- Guards the belt drive at the front left corner of a conveyor machine, and forms the visible corner.
- Datum: outer face of a steel side plate (outboard), front wall of the cabinet (forward), floor (height).
- The drive reaches 64 outboard and 140 forward, between heights 424 and 805. A bearing on the side plate, 31 thick, reaches 153 forward at height 770.
- The side plate's front edge is 180 forward from height 260 to 790, then slopes back to 95 forward at 815.
- The cabinet's outer side is 217 outboard. The housing above the cover starts at height 815 and stands 95 forward.
- Screw holes for M5: in the side plate 166 forward, in the front wall 205 outboard, both at heights 320 and 640. Screws come from behind these walls.
- Separate sheets close the top and bottom.
- It must stand a person leaning on it and come off for belt changes.
- 150 a year.

People brush past this corner, so it should have no screw heads or sharp edge outside. One sheet of 1.52 mm DC01 wraps round it, laser cut and folded on upright lines only.

The front face stays 180 mm forward for the first 77 mm outboard, which covers the drive. From there a slanted wall runs back to the corner, 217 outboard and 95 forward, where it meets the housing above. The side then returns to the front wall.

Both ends turn in as flanges, 26 mm on the side plate and 24 mm on the wall. They carry pressed-in M5 nuts, so the screws go in from behind. The flanges also stiffen the free edges.

Above height 790 the slanted and outer walls continue to 814 as gables, with the slanted one cut to follow the sloping top. The closing sheets are welded in and the whole is powder coated.

The gables stop 1 mm below the housing. Taken up to 815, they would end right against it, with no gap for the paint or for sliding the cover out. The top sheet under the housing is a separate piece, and its designer is asked to set it 1 mm lower too, no higher than 814.

The part in CadQuery (millimetres):

```python
"""Left corner cover, drawn in its place on the machine.

x = 0 is the machine's middle, and the side plate's outer face is at x = -1032.94. The front wall is at y = 0, forward is -y, and z is the height above the floor.
The cover is drawn right-handed and mirrored at the end.
"""

import math
import cadquery as cq

SKIN = 1.52
NOSE_T = 7.94
CLINCH_HOLE = 6.4
HALF = 1250
DECK = 815
COVER_TOP = DECK - 1  # a gap under the housing, for the paint and for sliding the cover out
INNER = 1025
COVER_Z, COVER_Y, COVER_X, COVER_LIP = 260, -180, 1110, 790
COVER_SCREW_Z, COVER_SCREW_X, COVER_SCREW_Y = (320, 640), 1238, -166
NOSE_Y = -95


def bent(line, t, start, end):
    """Upright sheet t thick, folded leftwards along the line with inside radius t; the metal lies to the line's left."""
    points = [cq.Vector(*p) for p in line]
    ways = [(b - a).normalized() for a, b in zip(points, points[1:])]
    lefts = [cq.Vector(-w.y, w.x) for w in [ways[0], *ways, ways[-1]]]
    other = [p + (a + b) * (t / (1 + a.dot(b))) for p, a, b in zip(points, lefts, lefts[1:])]
    sheet = (
        cq.Workplane("XY", origin=(0, 0, start))
        .polyline([(p.x, p.y) for p in points + other[::-1]])
        .close()
        .extrude(end - start)
    )
    middle = (start + end) / 2
    for outer, inner in zip(points[1:-1], other[1:-1]):
        sheet = sheet.edges(cq.selectors.NearestToPointSelector((outer.x, outer.y, middle))).fillet(2 * t)
        sheet = sheet.edges(cq.selectors.NearestToPointSelector((inner.x, inner.y, middle))).fillet(t)
    return sheet


def cover_gables():
    """The cover's slanted and outer walls above its lip, their top edges cut square to the sheet."""
    slant = cq.Plane(
        origin=(COVER_X, COVER_Y, COVER_LIP),
        xDir=(HALF - COVER_X, NOSE_Y - COVER_Y, 0),
        normal=(NOSE_Y - COVER_Y, COVER_X - HALF, 0),
    )
    run, high = math.hypot(HALF - COVER_X, NOSE_Y - COVER_Y), COVER_TOP - COVER_LIP
    walls = bent([(COVER_X, COVER_Y), (HALF, NOSE_Y), (HALF, -2 * SKIN)], SKIN, COVER_LIP, COVER_TOP)
    waste = (
        cq.Workplane(slant)
        .workplane(offset=1)
        .polyline([(-1, 0), (3, 0), (run - 3, high), (-1, high)])
        .close()
        .extrude(-SKIN - 2)
    )
    return walls.cut(waste)


inside = INNER + NOSE_T

cover = bent(
    [(inside, COVER_Y + 26), (inside, COVER_Y), (COVER_X, COVER_Y), (HALF, NOSE_Y), (HALF, 0), (HALF - 24, 0)],
    SKIN,
    COVER_Z,
    COVER_LIP,
).union(cover_gables())

side_holes = (
    cq.Workplane("YZ", origin=(inside, 0, 0))
    .pushPoints([(COVER_SCREW_Y, z) for z in COVER_SCREW_Z])
    .circle(CLINCH_HOLE / 2)
    .extrude(SKIN)
)
wall_holes = (
    cq.Workplane("XZ")
    .pushPoints([(COVER_SCREW_X, z) for z in COVER_SCREW_Z])
    .circle(CLINCH_HOLE / 2)
    .extrude(SKIN)
)

result = cover.cut(side_holes).cut(wall_holes).mirror("YZ")
```
